Design the moving half of an AC contactor magnet. It is pulled 6 mm onto a fixed E-shaped core and takes the contact carrier along.

Heights are from the core's pole faces, with the magnet open. The core is 66 mm wide and 30 mm deep, with legs of 9, 18 and 9 mm; its centre leg is ground 0.2 mm lower than the outer ones. Each outer leg has a copper shading ring, sunk 0.5 mm below its pole face. The coil former ends at height 10.5, is 46 mm wide there and has a 19.5 x 31.5 mm opening for the centre leg. On it stands a return spring, 41 mm outside and 37 mm inside, which needs at least 19 mm of length now. The carrier has a pocket 30.6 mm deep along the stack, with its roof at height 39, and an M3 cross screw at height 34.5.

The coil has 1,450 turns at 230 V, 50 Hz. Shut, the springs push back with about 170 N. It must shut quietly. 2,000 a year.

Alternating flux would heat solid iron, so the armature is a stack of 0.5 mm laminations in M400-50A, stamped with one outline and interlocked to 30 mm. The pole faces are then ground flat, so it seats without rocking. The core's shading rings keep up a pull while the coil's flux passes zero; it takes both to prevent chatter.

The outline mirrors the core: 66 mm wide, legs of 9, 18 and 9 mm. Peak flux is 230 / (4.44 x 50 x 1,450) = 0.71 mWb, or 1.32 T in the 18 x 30 mm centre leg. The outer legs and the 9 mm yoke each carry half the flux on half the section, so they see the same.

All three legs end in one plane; the core already has the centre gap. The legs are 24 mm long, which leaves 19.5 mm for the spring when open. The outer ones pass 1 mm outside the coil former.

A 3.2 mm hole takes the cross screw. It sits in the middle of the yoke, where the flux parts to both sides, so it blocks little of it.

The model, in OpenSCAD:

```openscad
// Armature, drawn with the magnet open. Heights count from the contactor's underside, 24 mm below the core's pole faces.

$fn = 96;

CORE_W = 66;
STACK = 30;
CENTRE_LEG = 18;
OUTER_LEG = 9;
YOKE = 9;
POLE_Z = 24;
STROKE = 6;
ARMATURE_TOP = 63;

// Outline of one lamination, its back on y = 0.
module e_core(height) {
    window = (CORE_W - CENTRE_LEG) / 2 - OUTER_LEG;
    difference() {
        translate([-CORE_W / 2, 0])
            square([CORE_W, height]);
        for (side = [-1, 1])
            translate([side * (CENTRE_LEG + window) / 2 - window / 2, YOKE])
                square([window, height]);
    }
}

module armature() {
    rotate([90, 0, 0])
        linear_extrude(height = STACK, center = true)
            translate([0, ARMATURE_TOP])
                difference() {
                    rotate(180)
                        e_core(ARMATURE_TOP - POLE_Z - STROKE);
                    translate([0, -YOKE / 2])
                        circle(r = 1.6);
                }
}

armature();
```
